An aileron servo lies flat inside a drone's left wing, behind a cover in the lower skin. This part holds servo and cover and stiffens the opening. Datum: the hinge line, 3.75 mm outboard of the aileron's lever; x outboard, y aft, z up.

- Opening: x = -66 to 22, y = -66 to -10.5.
- Space between the ASA skins: about 19 mm at the front of the opening, 12 mm at the rear.
- Servo: two lugs 2 mm thick, centred on z = 0, holes at x = -23, y = -58.5 and -21.5. It goes in from below.
- Servo load: 0.8 N m at most, through a 13.5 mm arm that points down at x = -3.75.
- Cover: four 2.2 mm thread-forming screws, 4.5 mm inside the opening's edges.
- A 14 mm carbon spar runs along the front edge and must be free to slide. Its axis lies at z = 1.9, and runs from y = -76.25 at x = -66 to y = -69.65 at x = 22.
- Servo and lamp wires cross the bay near y = -38.
- One per aircraft, 100 a year.

Cutting 88 × 55.5 mm out of a thin skin leaves it soft just where the servo pushes. I put a wall 2.6 mm thick all round the opening, as deep as the space between the skins and bonded to both, so the two skins work together there.

It is printed in ASA, which moves with the skins in heat and takes the curved top and bottom faces without tooling.

The servo pushes with 0.8 / 0.0135 = 59 N. Over lugs 37 mm apart that tips it with about 22 N on each screw. The arm stands 19 mm outboard of the lugs, so the push (30 N a screw) and its twist (59 × 19 / 37 = 31 N a screw, square to the push) also put about 43 N across each screw. Two posts come down from the upper skin to the lugs' top faces, so the push goes into the skin as well as the wall. Bosses of 7.4 mm in the corners take the cover's screws. All pilots are 1.7 mm.

A 14.4 mm channel lets the spar pass and slide, with the front wall cut away beside it. That window is 72 mm long and 9 mm high: along it only a lip is left on each skin, and at the front the wall ties the skins together only at the window's inboard end. At the outboard end the channel cuts through the wall too, and only the corner's boss and the side wall tie them. Slots of 7 × 6 mm in both side walls pass the wires.

CAD program (build123d, mm):

```python
"""Aileron servo frame left, in the wing's frame: x along the span, y aft, z up.

The brief's datum lies at (812, 137.1, 4.6) in it, and the brief's x follows the hinge line, which runs 4.3 degrees forward as it goes outboard.
"""

import functools
import math
from typing import NamedTuple
from build123d import *

FOIL_SKIN = 1.1
CROWN = (30, 150, 0.08)  # first and last y of the wing's crown, and the allowance there for the free side of the formed sheet
BOND, FOIL_BOND = 0.15, 0.19  # glue line under the fuselage's skin, and under those of wing and tail


class Foil(NamedTuple):
    """A lifting surface in its own frame: x along the span, y along the chord, z normal to it."""

    sweep: float  # of the leading edge, mm a mm
    chord: float  # at x = 0
    rake: float  # of the trailing edge, mm a mm
    thickness: float
    camber: float
    root: float
    knee: float  # where the skins end and the tip begins
    end: float
    curl: float  # how far the tip's leading edge turns aft
    flap: tuple  # the control surface's inner and outer end
    horn: float
    hinge_z: float
    hinges: tuple  # from the middle of the rear spar
    bay: tuple  # the servo's opening, from the horn and the hinge line: x0, x1, y0, y1
    spar: tuple  # y, z, diameter
    pin: tuple  # y, z, diameter
    plug: tuple  # y, z, width, height


WING = Foil(0.021, 238, -0.075, 0.13, 0.04, 92, 1120, 1200, 100, (615, 1159), 812, 4.6, (-225, -75, 75, 225), (-66, 22, -66, -10.5), (66, 6.5, 14), (165, 7.5, 8), (112, 8.5, 36, 13))
FLAP_CHORD = 40
SERVO_LUGS = [(-23, -58.5), (-23, -21.5)]
SLIDE = 0.2


def rod(start, way, d, length):
    return Solid.make_cylinder(d / 2, length, Plane(start, z_dir=way))


def block(x0, x1, y0, y1, z0, z1):
    return Solid.make_box(x1 - x0, y1 - y0, z1 - z0, Plane((x0, y0, z0)))


def spot(frame, *point):
    return (frame * Pos(*point)).position


def heading(frame, *way):
    return spot(frame, *way) - frame.position


def standing(point, way):
    return Plane(point, z_dir=way).location


def curve(points):
    return Edge.make_spline([Vector(p) for p in points], parameters=list(range(len(points))))


def between(first, second):
    """The face between two curves that run the same way."""
    return Face(Wire([curve(first), Edge.make_line(first[-1], second[-1]), curve(second[::-1]), Edge.make_line(second[0], first[0])]))


def leading(foil, x):
    turn = max(x - foil.knee, 0) / (foil.end - foil.knee)
    return foil.sweep * x + foil.curl * (1 - math.sqrt(1 - turn**2))


def trailing(foil, x):
    return foil.chord + foil.rake * x


def ordinate(foil, x, share, side):
    """A NACA four-digit section with a blunt trailing edge; side is 1 above and -1 below."""
    chord = trailing(foil, x) - leading(foil, x)
    half = 5 * foil.thickness * (0.2969 * share**0.5 - 0.126 * share - 0.3516 * share**2 + 0.2843 * share**3 - 0.1036 * share**4)
    return Vector(x, leading(foil, x) + share * chord, 4 * foil.camber * share * (1 - share) * chord + side * (half * chord + (FOIL_SKIN + BOND) * share))


def depth_at(foil, x, y, side, inset):
    """How far an inner face lies under the surface."""
    y0, y1, allowance = CROWN
    y1 = min(y1, trailing(foil, x) - FLAP_CHORD)
    return inset + allowance * math.sin(math.pi * (y - y0) / (y1 - y0)) if foil is WING and side > 0 and inset and y0 < y < y1 else inset


def height(foil, x, y, side, inset=0.0):
    share = (y - leading(foil, x)) / (trailing(foil, x) - leading(foil, x))
    here, on = (ordinate(foil, x, share + step, side) for step in (0, 1e-4))
    return here.Z - side * depth_at(foil, x, y, side, inset) * math.hypot(1, (on.Z - here.Z) / (on.Y - here.Y))


WITHIN = FOIL_SKIN + FOIL_BOND


def core_face(foil, x, y0, y1, upper=(1, WITHIN), lower=(-1, WITHIN)):
    """The section between y0 and y1, bounded by two surfaces, each a side and a depth below it."""
    stations = [y0 + (y1 - y0) * (k / 14) ** 1.5 for k in range(15)]
    return between(*([Vector(x, y, height(foil, x, y, *bound)) for y in stations] for bound in (upper, lower)))


def core(foil, x0, x1, y0, y1, **bounds):
    return Solid.make_loft([core_face(foil, x, y0, y1, **bounds).outer_wire() for x in (x0, x1)], True)


def control(foil):
    """The frame of a control: on the hinge line at the horn, with x along the hinge."""
    return Location((foil.horn, trailing(foil, foil.horn) - FLAP_CHORD, foil.hinge_z), (0, 0, math.degrees(math.atan(foil.rake))))


def opening(place, bounds, grow=0.0):
    """The outline of a covered opening, in the plane z = 0 of the surface."""
    x0, x1, y0, y1 = bounds
    with BuildSketch() as outline:
        RectangleRounded(x1 - x0 + 2 * grow, y1 - y0 + 2 * grow, 4 + grow)
    return outline.sketch.face().moved(Pos(0, 0, -place.position.Z) * place * Pos((x0 + x1) / 2, (y0 + y1) / 2))


def through(face):
    return Solid.extrude(face.moved(Pos(0, 0, -40)), (0, 0, 80))


def cover_screws(foil, place, bounds):
    """Where the heads of a cover's four screws bear, square to the skin."""
    places = []
    for y in (bounds[2] + 4.5, bounds[3] - 4.5):
        for x in (bounds[0] + 4.5, bounds[1] - 4.5):
            at = spot(place, x, y, 0)
            z, aft = (height(foil, at.X, at.Y + step, -1) for step in (0, 1))
            places.append(standing((at.X, at.Y, z - 0.02), (0, aft - z, -1)))
    return places


def rib_at(x):
    return Plane.YZ.offset(x).location


def screw_holes(places, d, deep=9):
    return [rod(spot(p, 0, 0, 2), heading(p, 0, 0, -1), d, deep) for p in places]


PILOT = 1.7  # for 2.2 mm thread-forming screws


def bay_frame(foil, place, bounds, extra, ways):
    """A wall between the skins round an opening, with bosses for its cover; extra: what else it carries; ways: y, z, width and height of its cable slots."""
    x0, x1, y0, y1 = bounds
    box = opening(place, bounds, 2).bounding_box()
    screws = cover_screws(foil, place, bounds)
    with BuildPart() as frame:
        add(through(opening(place, bounds, 1.4)))
        add(through(opening(place, bounds, -1.2)), mode=Mode.SUBTRACT)
        add([rod((p.position.X, p.position.Y, -20), (0, 0, 1), 7.4, 50) for p in screws] + [solid.moved(place) for solid in extra])
        add(core(foil, box.min.X, box.max.X, box.min.Y, box.max.Y), mode=Mode.INTERSECT)
        add(screw_holes(screws, PILOT, 9.3), mode=Mode.SUBTRACT)
        with BuildSketch(*[Plane(place * rib_at(x)) for x in (x0, x1)]):
            for y, z, wide, high in ways:
                with Locations((y, z)):
                    SlotOverall(wide, high)
        extrude(amount=4, both=True, mode=Mode.SUBTRACT)
        add(rod((0, *foil.spar[:2]), (1, 0, 0), foil.spar[2] + 2 * SLIDE, 1200), mode=Mode.SUBTRACT)
    return frame.part


SERVO_LUG = 2


@functools.cache
def servo_frame(foil):
    (x, front), (_, rear) = SERVO_LUGS
    posts = [block(x - 3.2, x + 3.2, foil.bay[2], front + 3, SERVO_LUG / 2, 30), block(x - 3.2, x + 3.2, rear - 3, foil.bay[3], SERVO_LUG / 2, 30)]
    with BuildPart() as frame:
        add(bay_frame(foil, control(foil), foil.bay, posts, [(-38, 0, 7, 6) if foil is WING else (-38, 0, 5, 4)]))
        if foil is WING:  # the spar stands in the front wall
            add(block(foil.bay[0] + 8, foil.bay[1] - 8, foil.bay[2] - 2, foil.bay[2] + 1.3, -2.6, 6.4).moved(control(foil)), mode=Mode.SUBTRACT)
        add([rod((*lug, 0), (0, 0, 1), PILOT, 20).moved(control(foil)) for lug in SERVO_LUGS], mode=Mode.SUBTRACT)
    return frame.part


result = servo_frame(WING)
```
